Six places in the oil tank and reservoir of a die casting machine need a G3/4 thread for a fitting, which makes 180 a year. Five are in steel plate 4.76 mm thick and take one fitting from outside; the sixth is in a 12.7 mm lid, where a relief valve screws in from above and the pump's hose fitting from below, with oil at 69 bar passing between them. Every plate has a 40.2 mm hole, the outer face must lie flush with the plate, and each fitting has 15 mm of thread under a hexagon 31 mm across flats.

A 4.76 mm plate would hold only 4.76 / 1.814 = 2.6 turns of a G3/4 thread, so the thread needs a body of its own. I make it a plain round boss of S235, which welds readily to the tank plates.

It is 40 mm in diameter, 0.2 mm under the hole, and 40 mm long, tapped right through. The length comes from the lid: two fittings take 2 × 15 = 30 mm and leave 10 mm between their ends. A 20 mm boss would hold only one of them. The other five places could be shorter, but one length saves a second part.

Around the thread 6.8 mm of wall remains. That is thick for such a bore, so the stress peaks at the inside: at 69 bar it is 6.9 × (40² + 26.4²) / (40² − 26.4²) = 18 N/mm², where S235 yields at 235.

The boss is drilled, tapped and parted off from bar in one holding, which keeps the thread square to the face that the fitting seals on.

The model, in OpenSCAD:

```openscad
// Tank boss. Long enough for a fitting from each side.

$fn = 96;

G34 = 26.44;
boss_d = 40;  // welded boss: diameter
deep = 20;    // length of thread for one fitting

thread = G34;
length = 2 * deep;
eps = 0.01;

// A round boss or hole that runs down from z = 0.
module rod(d, length) {
    translate([0, 0, -length])
        cylinder(d = d, h = length);
}

difference() {
    rod(boss_d, length);
    translate([0, 0, eps])
        rod(thread, length + 2 * eps);
}
```
